Our arm's tool flange has to carry a camera and a ring light without losing its standard tool face. Design the bracket, 50 a year.

Datum: the tool face and the flange's axis. Behind the face runs a Ø63 register, 14 mm long, up to a Ø76 shoulder. Tools need the first 4 mm of the register.

The light's axis is 134 mm above the flange's. Its back lies in the plane 4 mm behind the tool face; it is Ø80 with a 34 mm bore that the camera looks through, and has four M3 threads on a 36 mm square. Two side plates hold the camera. They stand 50 mm apart, with M3 holes 9 mm behind the tool face, at heights of 64, 75 and 86 mm.

Camera and light weigh about 0.5 kg. Allow 2 N m about the flange's axis for sudden stops. The bracket must come off and go back at any angle. The camera reaches back over the wrist, so the arm's last joint, which could turn 175° each way, is limited to -135° and 120° for one angle of the bracket.

The register leaves exactly 10 mm between the shoulder and the tool's 4 mm, so the bracket is one flat plate, 10 mm thick. It may not be thicker, or a tool that uses all its 4 mm lands on the bracket instead of the tool face. Rolled plate can be some tenths over, so it is milled to between 9.9 and 10.0 mm. It is laser-cut from 6061-T6; then the clamp's bore is machined to size, the light's four holes are drilled, since 3.4 mm is too small to laser cleanly through 10 mm, and the holes in the edges are drilled and tapped.

To allow any angle it clamps. The bore is 63.03 mm in a ring of Ø82, slit 2 mm wide through a lug and closed by one M4 screw. If that screw pulls with 2 kN and only that force presses each half, friction holds 2 × 0.15 × 2000 × 0.0315 = 19 N m, against 2 asked. The flange stays unmarked. Whoever clamps the bracket at another angle must shift the last joint's limits in the controller by the same angle the opposite way, within its 175° each way, before the arm moves; otherwise the camera can strike the wrist's housing. With the bracket turned 30° in the joint's positive direction, they become -165° and 90°.

Above the ring the plate is 50 mm wide, so the side plates screw flat onto its edges, into three blind M3 threads each. It ends 24 mm above the light's axis, with a 34 mm hole to look through and four clearance holes for the light's screws. A window of 26 × 30 mm lies between ring and light. The plate is tumbled and anodised.

The model, in OpenSCAD:

```openscad
/* Camera bracket. z = 0 is its front face, 4 mm behind the tool face, and z points forward. The flange's axis is at x = y = 0, and y points up to the light. */

$fn = 96;
eps = 0.01;

FIT = 0.03;
TOOL_REGISTER = 63;
CAMERA_UP = 134;
BRACKET_W = 50;
BRACKET_T = 10;
CLAMP_D = 82;
CLAMP_LUG = [24, 54];
LIGHT_BORE = 34;
PITCH_M3 = 0.5;
CLEAR_M3 = 3.4;
CLEAR_M4 = 4.5;

CHEEK_SCREWS = [64, 75, 86];
LIGHT_SCREWS = 36;  // side of their square
CLAMP_Y = 6 - CLAMP_LUG[1];
SLIT = 2;
BRACKET_WINDOW = [63, 26, 30, 4];  // height of its middle, width, height, corner radius
FILLET = 6;


// A hole up along z from the face at z = 0
module bore(d, depth) {
    translate([0, 0, -eps])
        cylinder(d = d, h = depth + eps);
}

// A hole from the side face at x, towards the middle of the bracket
module side_bore(x, y, d, depth) {
    translate([x, y, -BRACKET_T / 2])
        rotate([0, -sign(x) * 90, 0])
            bore(d, depth);
}

module rounded_rectangle(w, h, r) {
    offset(r = r)
        square([w - 2 * r, h - 2 * r], center = true);
}

module bracket_outline() {
    // round the inner corners, where the arm and the lug meet the ring
    offset(r = -FILLET) offset(delta = FILLET) {
        circle(d = CLAMP_D, $fn = 192);
        hull() {
            translate([-BRACKET_W / 2, 0])
                square([BRACKET_W, CAMERA_UP]);
            for (side = [-1, 1])
                translate([side * (BRACKET_W / 2 - FILLET), CAMERA_UP + 24 - FILLET])
                    circle(r = FILLET);
        }
        translate([-CLAMP_LUG[0] / 2, -CLAMP_LUG[1]])
            square(CLAMP_LUG);
    }
}

module bracket_holes() {
    // tapped blind holes for the cheeks
    for (side = [-1, 1], y = CHEEK_SCREWS) {
        side_bore(side * BRACKET_W / 2, y, 3, 7);
        side_bore(side * BRACKET_W / 2, y, 3 - PITCH_M3, 7 + 3 * PITCH_M3);
    }

    // clamp screw: clearance on one side of the slit, thread on the other
    side_bore(CLAMP_LUG[0] / 2, CLAMP_Y, CLEAR_M4, CLAMP_LUG[0] / 2 - 0.5);
    side_bore(-CLAMP_LUG[0] / 2, CLAMP_Y, 4, CLAMP_LUG[0] / 2);

    for (a = [-1, 1], b = [-1, 1])
        translate([a * LIGHT_SCREWS / 2, CAMERA_UP + b * LIGHT_SCREWS / 2, -BRACKET_T])
            bore(CLEAR_M3, BRACKET_T + eps);
}

difference() {
    translate([0, 0, -BRACKET_T])
        linear_extrude(height = BRACKET_T)
            difference() {
                bracket_outline();
                circle(d = TOOL_REGISTER + FIT, $fn = 192);  // clamps on the register of ISO 9409-1-50-4-M6
                translate([-SLIT / 2, -CLAMP_LUG[1] - eps])
                    square([SLIT, CLAMP_LUG[1] + eps]);
                translate([0, BRACKET_WINDOW[0]])
                    rounded_rectangle(BRACKET_WINDOW[1], BRACKET_WINDOW[2], BRACKET_WINDOW[3]);
                translate([0, CAMERA_UP])
                    circle(d = LIGHT_BORE);
            }
    bracket_holes();
}
```
